Each hub of the pick arm turns on a fixed pin in two sealed 6004 ball bearings, one at each end. Their inner rings have a 20 mm bore and their facing sides are 106 mm apart. Between the two seats the pin is relieved to 19.8 mm, and the hub's bore there is 25 mm.

The hub is assembled first, then pressed onto the pin by the outermost inner ring. That force, about 3 kN, must reach the other inner ring without passing through the balls. Afterwards an M8 screw clamps the inner rings endways, and in the worst case all of its 15 kN goes the same way. The part stands still with the pin while the hub swings round it. Four hubs a machine, 480 parts a year.

A tube between the inner rings gives the pressing force a path past the balls. Both its ends are faced square so that they don't tilt the rings. The hub's shoulders behind the outer rings are 106 mm apart too, so a tube of just that length would have nothing in hand: with the usual ± 0.3 mm on each, it could come out 0.6 mm too short, which is more than the bearings' play, and the force would go through the balls. I make it 106.2 ± 0.05 mm long, and ask the hub's designer to hold the shoulders to 106 ± 0.1 mm, so that the tube is always longer than their distance, by 0.05 to 0.35 mm. The second bearing is pressed into the hub by both rings until it meets the tube, and stops that far short of its shoulder. Meanwhile the first bearing must stand with both rings on a 40 mm disc, or the press would push through its balls as soon as the tube is met.

The space is narrow: a 20 mm ring bore inside and a turning hub of 25 mm outside. I take 24 mm outside, 0.5 mm clear of the hub all round, and 20.5 mm inside, which slides over the 20 mm pin seat without scraping it.

The outer edges are broken by 0.3 mm, and the rings' bores have chamfers of up to 1 mm, so that tube and ring may touch only from 22 to 23.4 mm. That leaves π/4 x (23.4² - 22²) = 50 mm² at each end. Pressing puts 60 MPa on it, and the full screw force 300 MPa, which cold-drawn free-cutting steel carries, with a yield strength of about 375 MPa. Aluminium would shorten three times as much under the clamp. The tube is turned from bar and left bright, since it sits between sealed bearings.

CAD program (build123d, mm):

```python
"""Bearing spacer."""

from build123d import *

HUB_LENGTH = 130
HUB_SEAT = (42, 12)
BEARING_SPACER = (24, 20.5)
SPACER_EXCESS = 0.2  # over the distance between the hub's shoulders, so that the tube always meets both inner rings; length to +-0.05


def face_of(corners):
    """A face from corners that are each a point, or the start, middle and end of an arc."""
    edges = []
    for this, following in zip(corners, corners[1:] + corners[:1]):
        if len(this) == 3:
            edges.append(Edge.make_three_point_arc(*this))
        if (following[0] - this[-1]).length > 1e-6:
            edges.append(Edge.make_line(this[-1], following[0]))
    return Face(Wire(edges))


def revolved(*corners, mode=Mode.ADD):
    """Revolves a profile (radius, z) or (radius, z, chamfer) about z."""
    spots, profile = [Vector(*c[:2]) for c in corners], []
    for k, corner in enumerate(corners):
        sides = (spots[k - 1], spots[(k + 1) % len(spots)])
        profile += [[spots[k] + (s - spots[k]).normalized() * corner[2]] for s in sides] if len(corner) > 2 else [[spots[k]]]
    revolve(Plane.XZ * face_of(profile), Axis.Z, mode=mode)


def sleeve(outside, inside, length):
    """A turned tube along z, with its ends broken."""
    with BuildPart() as part:
        revolved((inside / 2, 0), (outside / 2, 0, 0.3), (outside / 2, length, 0.3), (inside / 2, length))
    return part.part


result = sleeve(*BEARING_SPACER, HUB_LENGTH - 2 * HUB_SEAT[1] + SPACER_EXCESS)
```
